Deck of a small two-wheeled drawing robot; 300 a year. Datum: axle middle, x left, y rearward, z up. It leans 5° nose down; the floor is 34.5 mm below the datum.

- Side plates: inner faces x ±37.5; tabs 6 × 2.2 × 2.4 at y −54.5 and 18, z −2.5.
- Two hexagon ties, 5.5 across flats, along x at y ±17.5, z −8. Stop their middle 25 mm turning.
- Motor cans: Ø28 about y 0, z −8, inward to x ±21.8. Leads with 15 × 6 plugs rise inboard.
- Hold pens of Ø8 to 11.5 plumb through the datum.
- Nose post: bore Ø12.4, top z −5, y −58.7; keyway 2.4 × 1.8 behind; radial 2.9 tapping screw at z −11.2, 45° left of rearward. Its Ø12 ball, centred at z −23.5, bears on the deck: 68 N up, 50 N rearward.
- Battery floor's pads: openings x ±(9 to 30.5), y −44 to −19.5.
- Battery cover: 2.9 × 13 screws from below at x 12.5, y −50.4 and −11.

Almost everything hangs below the deck, so I print it in PETG with its flat top on the bed, and the features rise without supports. The deck is 5 mm thick. With 34 N at each front tab, the counterbored screw hole sees about 21 MPa, along the layers.

Each tie gets an eye 18 mm long. Its hexagon of 5.7 mm stops the middle piece turning, and three crush ribs hold it. Saddles of 28.4 mm clear the motors, with slots inboard for the leads.

The pen guide is tilted back 5 degrees to stand plumb. Three fingers, 0.9 mm thick, close to 7.8 mm and so touch even an 8 mm pen. But they touch it at one height only, 24 mm below the deck's 12 mm hole, where an 8 mm pen has 2 mm of room on each side. Bare, it can lean by 2 / 24, nearly 5 degrees, which moves its tip 0.8 mm. So each pen slimmer than 11.5 mm wears a collar of 12 mm wide masking tape, wound up to 11.5 mm, with its middle 34.5 mm from the tip, where the pen passes the deck's top: that leaves 0.25 / 24, or 0.6 degrees, as with the thickest pen. An 8 mm pen takes 1.75 mm of tape, about 14 turns of 0.13 mm. A printed ring would need its own bore for each pen, and would have less than 0.75 mm of wall for those over 10 mm. I ask for the collar to be shown in the kit's instructions. The thickest pen stresses their roots to about 10 MPa, and a tube of 18 mm bore limits their travel. A window in the tube shows the pen.

A solid 12.2 mm spigot carries the post, and its end is the ball's seat. The knock gives 50 × 18.5 / 178 = 5 MPa at its root.

The model, in CadQuery:

```python
"""Chassis."""

import math
import cadquery as cq

TYRE_D = 69
RIB_R = 0.6
RIB_RAMP = 0.6
AXLE_Z = TYRE_D / 2
CAN_D = 28
EAR_PITCH = 35
SHAFT_OFFSET = 8
STANDOFFS, STANDOFF_AF, STANDOFF_L = 3, 5.5, 25
DECK_W, DECK_T, DECK_FRONT, DECK_REAR = STANDOFFS * STANDOFF_L, 5, -59, 30
WINDOW_X, WINDOW_Y = (9, 30.5), (-44, -19.5)
LEAD_SLOT_X, LEAD_SLOT_Y, SADDLE_X, SADDLE_MOUTH = 14.5, (-6, 12.1), 21.3, 24.2
SEAT_D = CAN_D + 0.4
PEN_D = 12  # slimmer pens wear a collar of tape here, wound up to 11.5, to stand plumb
PEN_GUARD_D, PEN_GUARD_BORE, PEN_GUARD_L, PEN_WINDOW = 20.8, 18, 26.4, (12, 10)
FINGERS, FINGER_ANGLE, FINGER_W, FINGER_T = 3, 48, 5, 0.9  # they centre pens of 8 to 11.5, at 10 MPa for the thickest
FINGER_ROOT, FINGER_L, FINGER_GAP = 2, 25.6, 0.6
PEN_GRIP_D, FINGER_RAMP, FINGER_LAND, FINGER_TIP, FINGER_TAPER = 7.8, 3.8, 0.6, 0.8, 0.6
M3_HOLE = 3.3
PLAY = 0.2
TAPPING_PILOT = 2.4
TAPPING_SINK = (6, 2.6)
EYE_D, EYE_L, EYE_RIB_L, EYE_GRIP, TIE_ROOM = 10.2, 18, 3, 0.2, 6.8
POST_Y = -58.7
POST_D = 15.6
NOSE_D = 16.6
BALL_D = 12
BALL_PLAY = 0.2
POST_BORE = BALL_D + 2 * BALL_PLAY
POST_SCREW_Z, POST_SCREW_ANGLE, POST_KEY = -11.2, 45, (2, 1.6)
STUB_AT, STUB_D, STUB_H = (30, -55.8), 6, 2
TABS_Y, TAB_SIZE, TAB_PLAY = (-54.5, 18), (6, 2.2, 2.4), 0.2
LEAN = 5  # the deck leans nose down
BALL_Z = -(AXLE_Z - BALL_D / 2 + POST_Y * math.sin(math.radians(LEAN))) / math.cos(math.radians(LEAN))
COVER_SCREW_X = 12.5
COVER_SCREWS_Y = (-50.4, -11)
COVER_SCREWS = [(COVER_SCREW_X, y) for y in COVER_SCREWS_Y]
SIDES = {"right": -1, "left": 1}


def row(count, pitch):
    return [(k - (count - 1) / 2) * pitch for k in range(count)]


def deck_windows():
    return (
        cq.Workplane("XY")
        .pushPoints([(s * sum(WINDOW_X) / 2, sum(WINDOW_Y) / 2) for s in (-1, 1)])
        .rect(WINDOW_X[1] - WINDOW_X[0], WINDOW_Y[1] - WINDOW_Y[0])
        .extrude(-DECK_T)
        .edges("|Z")
        .fillet(2)
    )


def crush_rib(length):
    """A rib along z with a ramp at each end."""
    return (
        cq.Workplane("XZ")
        .polyline([(0, -length / 2 - RIB_RAMP), (RIB_R / 2, -length / 2 - RIB_RAMP), (RIB_R, -length / 2), (RIB_R, length / 2),
                   (RIB_R / 2, length / 2 + RIB_RAMP), (0, length / 2 + RIB_RAMP)])
        .close()
        .revolve(360, (0, 0, 0), (0, 1, 0))
    )


def pen_finger():
    """A spring finger's side view. Its nose has a long ramp for the pen going in, and a short one for the pen coming out.

    The nose is solid, and its back tapers so that it lies along the tube's wall at full lift.
    """
    bore, nose, land = (PEN_D + PLAY) / 2, PEN_GRIP_D / 2, FINGER_TIP + FINGER_LAND - FINGER_L
    back = bore + FINGER_T
    return (
        cq.Workplane("XZ")
        .polyline([(bore, -FINGER_ROOT), (bore, land + FINGER_RAMP), (nose, land), (nose, land - FINGER_LAND), (nose + FINGER_TIP, -FINGER_L),
                   (back - FINGER_TAPER, -FINGER_L), (back, land + FINGER_RAMP - 0.6),
                   (back, -FINGER_ROOT - 0.8), (back + 0.8, -FINGER_ROOT)])
        .close()
    )


def plumb(body, angle=0):
    """Turn a body about the pen's axis, and stand it plumb in the leaning deck."""
    return body.rotate((0, 0, 0), (0, 0, 1), angle).rotate((0, 0, 0), (1, 0, 0), -LEAN)


chassis = (
    cq.Workplane("XY", origin=(0, (DECK_FRONT + DECK_REAR) / 2, 0))
    .rect(DECK_W, DECK_REAR - DECK_FRONT)
    .extrude(-DECK_T)
    .edges("|Z")
    .fillet(1)
    .union(cq.Workplane("XY", origin=(0, POST_Y, 0)).circle(NOSE_D / 2).extrude(-DECK_T))
    .cut(deck_windows())
    .faces(">Z")
    .edges()
    .chamfer(0.5)
)

# An eye hangs the deck on each tie. Its hexagon keys the middle standoff, and the outer ones turn in a groove
ties = [(y, -SHAFT_OFFSET) for y in row(2, EAR_PITCH)]
chassis = chassis.cut(
    cq.Workplane("YZ", origin=(-DECK_W / 2, 0, 0)).pushPoints(ties).circle(TIE_ROOM / 2).extrude(DECK_W)
)
rib = crush_rib(EYE_RIB_L).rotate((0, 0, 0), (0, 1, 0), 90)
rib_at = (STANDOFF_AF - EYE_GRIP) / 2 + RIB_R
for y, z in ties:
    tie = cq.Workplane("YZ", origin=(-EYE_L / 2, y, z))
    eye = (
        tie.circle(EYE_D / 2)
        .extrude(EYE_L)
        .union(cq.Workplane("XY", origin=(0, y, z)).box(EYE_L, EYE_D, SHAFT_OFFSET - 1, centered=(True, True, False)))
        .cut(tie.polygon(6, (STANDOFF_AF + PLAY) / math.cos(math.pi / 6)).extrude(EYE_L))
        .cut(cq.Workplane(obj=cq.Solid.makeCone(
            STANDOFF_AF / 2, TIE_ROOM / 2, 0.6, pnt=cq.Vector(EYE_L / 2 - 0.6, y, z), dir=cq.Vector(1, 0, 0))))
    )
    for angle in (30, 150, 270):
        a = math.radians(angle)
        eye = eye.union(rib.translate((0, y + rib_at * math.cos(a), z + rib_at * math.sin(a))))
    chassis = chassis.union(eye)

for s in SIDES.values():
    # Sockets for the side plate's tabs
    side = (s * DECK_W / 2, 0, 0)
    chassis = chassis.cut(
        cq.Workplane("YZ", origin=side)
        .pushPoints([(y, -DECK_T / 2) for y in TABS_Y])
        .rect(TAB_SIZE[0] + 2 * TAB_PLAY, TAB_SIZE[1] + 2 * TAB_PLAY)
        .extrude(-s * (TAB_SIZE[2] + 0.4))
    )
    # A short stud under the front edge
    chassis = chassis.union(
        cq.Workplane("XY", origin=(s * STUB_AT[0], STUB_AT[1], -DECK_T)).circle(STUB_D / 2).extrude(-STUB_H)
    )
    # Saddle for the motor's can, and the slot for its lead
    saddle_l = DECK_W / 2 - SADDLE_X
    chassis = (
        chassis
        .cut(cq.Workplane("YZ", origin=side).center(0, -SHAFT_OFFSET).circle(SEAT_D / 2).extrude(-s * saddle_l))
        .cut(cq.Workplane("YZ", origin=side).rect(SADDLE_MOUTH, DECK_T).extrude(-s * saddle_l))
        .cut(
            cq.Workplane("XY", origin=(s * (LEAD_SLOT_X + SADDLE_X) / 2, sum(LEAD_SLOT_Y) / 2, 0))
            .rect(SADDLE_X - LEAD_SLOT_X, LEAD_SLOT_Y[1] - LEAD_SLOT_Y[0])
            .extrude(-DECK_T)
        )
    )

# Pen guide: it stands plumb, so that the pen's tip lies on the line between the tyres' contacts.
# A tube shields its fingers and stops them before they are overbent, with a window between two of them to see the pen by
guard = (
    cq.Workplane("XY", origin=(0, 0, -DECK_T / 2))
    .circle(PEN_GUARD_D / 2)
    .circle(PEN_GUARD_BORE / 2)
    .extrude(DECK_T / 2 - PEN_GUARD_L)
)
pen_window = cq.Workplane("XY", origin=(0, 0, -PEN_GUARD_L)).box(PEN_GUARD_D, *PEN_WINDOW, centered=(False, True, False))
pen_hole = cq.Workplane("XY", origin=(0, 0, -3 * DECK_T / 2)).circle(PEN_D / 2).extrude(3 * DECK_T)
chassis = (
    chassis.union(plumb(guard))
    .cut(plumb(pen_window, FINGER_ANGLE + 180))
    .cut(plumb(pen_hole))
    .faces(">Z")
    .edges(cq.selectors.BoxSelector((-7, -7, -0.1), (7, 7, 0.1), boundingbox=True))
    .chamfer(0.5)
)

# Each finger springs from the floor of a pocket in the deck
pocket = cq.Workplane("XY", origin=(0, 0, -FINGER_ROOT - DECK_T)).box(
    PEN_D / 2 + FINGER_T + 1.2, FINGER_W + 2 * FINGER_GAP, DECK_T, centered=(False, True, False))
finger = pen_finger().extrude(FINGER_W / 2, both=True)
for k in range(FINGERS):
    angle = FINGER_ANGLE + 360 / FINGERS * k
    chassis = chassis.cut(plumb(pocket, angle)).union(plumb(finger, angle))

# A spigot carries the post, and the ball bears on its end. A key clocks the post's screw hole
spigot = (
    cq.Workplane("XY", origin=(0, POST_Y, -DECK_T))
    .circle((POST_BORE - PLAY) / 2)
    .extrude(DECK_T + BALL_Z + BALL_D / 2)
    .faces("<Z")
    .edges()
    .chamfer(0.5)
)
key = cq.Workplane("XY", origin=(0, POST_Y, -DECK_T - POST_KEY[1])).box(
    POST_KEY[0], POST_D / 2, POST_KEY[1], centered=(True, False, False))
post_screw = (
    cq.Workplane("YZ", origin=(-POST_D / 2, 0, 0))
    .circle(TAPPING_PILOT / 2)
    .extrude(POST_D)
    .rotate((0, 0, 0), (0, 0, 1), POST_SCREW_ANGLE)
    .translate((0, POST_Y, POST_SCREW_Z))
)
chassis = chassis.union(spigot).union(key).cut(post_screw)

# The cell cover's screws go in from below
chassis = (
    chassis
    .cut(cq.Workplane("XY").pushPoints(COVER_SCREWS).circle(M3_HOLE / 2).extrude(-DECK_T))
    .cut(
        cq.Workplane("XY", origin=(0, 0, -DECK_T))
        .pushPoints(COVER_SCREWS)
        .circle(TAPPING_SINK[0] / 2)
        .extrude(TAPPING_SINK[1])
    )
)

result = chassis
```
